After winding, each stator slot of a servo motor holds two coils with an open lane between them. One part must shut the slot toward the rotor and keep the coils apart, as they may belong to different phases on a 480 V drive.

- Distances are from the motor axis, along the slot's middle, in mm. The lined slot is 5.2 wide at 33.9, 6.3 at 34.4, 6.8 at 34.8, and then widens by 15° a side.
- The coils begin at 36.6. The lane between them is 4.2 wide and ends on the liner at 58.2.
- The liner is 118 long.
- In three slots a sleeved temperature sensor, 3.0 thick, shares the lane at 48.5.
- It goes in endways, and is then varnished in.
- Winding at 120 °C; 60,000 pieces a year.

Two jobs in one piece give a T: a head that shuts the mouth and a web that stands in the lane. It is moulded in PBT-GF30 V0, which insulates and doesn't disturb the field, and 60,000 a year pays for the mould.

The head is 2.0 thick. Its flanks follow the lined slot, from 5.2 wide at the front to 7.3 at the back, so it can't fall toward the rotor. At 118 long it covers the whole liner.

The web is 1.3 thick at its root and reaches to 57.5, just short of the liner at the slot's floor. It stands off centre, against one coil. With 0.5° of draft it is 1.1 thick where the sensor lies, and 1.1 + 3.0 fits the 4.2 lane. The same wedge therefore serves all twelve slots. The mould parts on the back of the head, and the web draws out along its own taper.

The model, in build123d:

```python
"""Slot wedge. Its z points into the slot, from the back of the head, which lies 35.9 from the motor axis. The web lies along one coil, and leaves room for a thermistor on the other."""

import math
from build123d import *

STACK_L = 110
TEETH = 12
TOOTH_W = 11
SHOE_BACK = 34.2
SHOE_TIP = 32.8
SHOE_W = 12.6
SLOT_FLOOR = 56.5
LINER_T = 0.25
LINER_OVER = 4
COIL_GAP = 4.2
WEB_T, WEB_END, WEB_DRAFT, WEDGE_BACK = 1.3, 57.5, 0.5, 35.6  # a wedge shuts each slot, and its web parts the two coils


def polar(radius, angle):
    return radius * math.cos(math.radians(angle)), radius * math.sin(math.radians(angle))


def half_section(points):
    """The closed outline through points (x, z)."""
    with BuildSketch(Plane.XZ) as sketch:
        with BuildLine():
            Polyline(*points, close=True)
        make_face()
    return sketch.sketch


def slot_wall(points):
    """Points given on a tooth (along it, across it), as both walls of the slot that lies on the x axis."""
    c, s = polar(1, 180 / TEETH)
    lower = [(x * c + y * s, y * c - x * s) for x, y in points]
    return [*lower, (SLOT_FLOOR / c, 0), *[(x, -y) for x, y in reversed(lower)]]


SHOE_ANGLE = math.atan2((SHOE_W - TOOTH_W) / 2, SHOE_BACK - SHOE_TIP)
LINER_L = STACK_L + 2 * LINER_OVER
WINDOW_W = TOOTH_W + 2 * LINER_T
WEDGE_FLANK = [(SHOE_BACK - s * math.cos(SHOE_ANGLE) + LINER_T * math.sin(SHOE_ANGLE), TOOTH_W / 2 + s * math.sin(SHOE_ANGLE) + LINER_T * math.cos(SHOE_ANGLE)) for s in (1.1, 0.3)]
WEDGE_HEAD = slot_wall([*WEDGE_FLANK, (SHOE_BACK + 0.3, WINDOW_W / 2), (WEDGE_BACK, WINDOW_W / 2)])[:4]
WEDGE_AT = WEDGE_HEAD[-1][0]

half = [(across, along - WEDGE_AT) for along, across in WEDGE_HEAD]
with BuildPart() as wedge:
    extrude(half_section([*half, *[(-x, z) for x, z in reversed(half)]]), LINER_L / 2, both=True)
    with BuildSketch(), Locations(((WEB_T - COIL_GAP) / 2, 0)):
        Rectangle(WEB_T, LINER_L - 0.4)
    extrude(amount=WEB_END - WEDGE_AT, taper=WEB_DRAFT)

result = wedge.part
```
